A robotic mower's electronics sit in a plastic tub that is closed by a lid, and this seal keeps rain out of the joint. The tub's top edge is a flat, endless wall 3.4 mm thick, 320 x 212 mm outside with corners of 30 mm radius. A rib 1.6 mm wide under the lid follows the middle of that wall and stops 3.2 mm above it, as the lid's eight screw bosses then stand on posts. Each screw can spare about 100 N for the seal. Dealers lift the lid for service, and the seal must stay on the tub when they do. We need 4,000 a year for outdoor use in sun and frost.

The seal has to fill a gap of 3.2 mm on a narrow wall and hold itself there. I give it a U section: 4 mm of rubber lies over the wall, and two legs 1.5 mm thick reach 2.5 mm down its sides. The legs keep it in place when the lid comes off, with no glue.

The rib presses the 4 mm down by 0.8 mm, or 20 %. The loop is about 1,000 mm long, so the force per millimetre has to be small. Soft silicone of 30 Shore A asks about 60 N of each screw, or 8 x 60 / 1,000 = 0.5 N per mm. Silicone also stays elastic in frost and sun.

It is pressed as one endless ring, because a cut and joined strip would have a weak place at the joint. The open side of the U lets it come off the mould's core.

The model, in build123d:

```python
"""Cover gasket."""

import functools
from build123d import *

TUB_X = 160
TUB_Y = 106
TUB_CORNER = 30
TUB_WALL = 3.4
GASKET_T = 4


@functools.cache
def make_cover_gasket():
    """A U that sits on the wall's top edge."""
    with BuildPart() as gasket:
        with BuildSketch(Plane.XY.offset(-2.5), Plane.XY):
            RectangleRounded(2 * TUB_X + 3, 2 * TUB_Y + 3, TUB_CORNER + 1.5)
            RectangleRounded(2 * (TUB_X - TUB_WALL) - 3, 2 * (TUB_Y - TUB_WALL) - 3, TUB_CORNER - TUB_WALL - 1.5, mode=Mode.SUBTRACT)
        extrude(amount=GASKET_T)
        with BuildSketch():
            RectangleRounded(2 * TUB_X, 2 * TUB_Y, TUB_CORNER)
            RectangleRounded(2 * (TUB_X - TUB_WALL), 2 * (TUB_Y - TUB_WALL), TUB_CORNER - TUB_WALL, mode=Mode.SUBTRACT)
        extrude(amount=-3, mode=Mode.SUBTRACT)
    return gasket.part


result = make_cover_gasket()
```
